Inside a welding robot's forearm joint, a torch cable and two motor leads pass through a reducer whose hollow shaft spins at 3,330 rpm. They need a lining that turns slowly with the forearm and keeps them off that shaft.

Datum: the floor of a 52 H7 pocket, 10 mm deep and open to the front, in the forearm's adapter. Behind the floor:

- a 45.5 mm hole through the adapter, then the reducer's 46 mm bore;
- a fixed cover with a 46 mm hole, from 210 to 213 mm back;
- a V-ring for shafts of 43 to 48 mm, which sits on the lining from 203 mm back and seals on the cover.

Cable guides of 41.4 mm outside diameter reach up to 16 mm into both ends; the rear one stands still. Leave the cables all the room you can. Build rate: 300 robots a year, one each.

Every tenth of wall is taken from the cables, so I want a thin, true tube. It is turned from 6061-T6 tube with its long end on a centre, then anodised.

The outside is 45 mm. That leaves 0.5 mm all round to the spinning shaft and to the cover's hole, and suits the V-ring. The bore is 42 mm, so the wall is 1.5 mm and the standing rear guide keeps 0.3 mm all round. Steel could be thinner, but the guides would still set the bore.

At the front a collar, 10 mm long and 52.04 mm across, is pressed into the pocket and ends flush with its mouth. The collar holds the whole sleeve, so no bearing is needed at the far end. From the pocket's floor the sleeve runs 212 mm back and ends inside the cover's hole, 1 mm short of the outer face. The bore has a 2 mm chamfer at the front.

The part in CadQuery (millimetres):

```python
"""J4 sleeve. z = 0 is its rear end and z points to the front; the pocket's floor lies at z = 212."""

import cadquery as cq

TIGHT = 0.02  # on the radius of the pressed collar
SLEEVE_R, SLEEVE_BORE_R, SLEEVE_L = 22.5, 21, 216

result = (
    cq.Workplane("XY")
    .circle(SLEEVE_R)
    .extrude(SLEEVE_L - 4)
    .faces(">Z")
    .workplane()
    .circle(26 + TIGHT)
    .extrude(4 + 6)
    .faces(">Z")
    .workplane()
    .hole(2 * SLEEVE_BORE_R)
    .faces("<Z")
    .edges()
    .chamfer(0.5)
    .edges(cq.selectors.RadiusNthSelector(-1))
    .chamfer(0.5)
    .faces(">Z")
    .edges(cq.selectors.RadiusNthSelector(0))
    .chamfer(2)
)
```
